An aluminium tray of electronics, 8 mm thick and about 6 kg with its load, stands inside a robot's steel hull with its underside 17 mm above the floor plate. It rests on four supports at the corners of a 410 x 226 mm rectangle, where it has 6.6 mm holes for M6 x 16 screws put in from above, and jolts of 10 g load each support with 150 N in any direction. The floor is 4 mm thick and must stay watertight, so it can't be pierced; 160 supports are needed a year.

Since the floor can't be drilled, the support is welded onto it, which calls for mild steel. It is a plain turned slug, 20 mm across and 17 mm high. The M6 thread is 10 mm deep; the screw reaches 8 mm into it below the tray. The tap drill stops at 13 mm, which leaves 4 mm of solid metal at the foot for the weld. Strength doesn't decide the diameter: 150 N at 17 mm height is 2.6 N m, some 3 MPa at the foot. The 20 mm gives the tray a flat seat round its hole and the welder an edge to run round.

CAD program (OpenSCAD, mm):

```openscad
// Tray boss.

$fn = 96;

SHELL_T = 4;
FLOOR_Z = 180;
TRAY_Z = 201;
PITCHES = [[3, 0.5], [4, 0.7], [5, 0.8], [6, 1], [8, 1.25], [10, 1.5], [12, 1.75]];
TAP_DRILLS = [[3, 2.5], [4, 3.3], [5, 4.2], [6, 5], [8, 6.8], [10, 8.5], [12, 10.2]];
eps = 0.01;

function drilled_depth(size, depth) = depth + 3 * lookup(size, PITCHES);

// Blind thread that goes down from z = 0.
module tapped(size, depth) {
    translate([0, 0, -depth])
        cylinder(d = size, h = depth + eps);
    drilled = drilled_depth(size, depth);
    translate([0, 0, -drilled])
        cylinder(d = lookup(size, TAP_DRILLS), h = drilled + eps);
}

// Solid round about z. lead chamfers both ends.
module turned(d, h, lead = 0.5) {
    r = d / 2;
    rotate_extrude()
        polygon([
            [0, 0], [r - lead, 0], [r, lead],
            [r, h - lead], [r - lead, h], [0, h]
        ]);
}

high = TRAY_Z - FLOOR_Z - SHELL_T;

difference() {
    turned(20, high);
    translate([0, 0, high])
        tapped(6, 10);
}
```
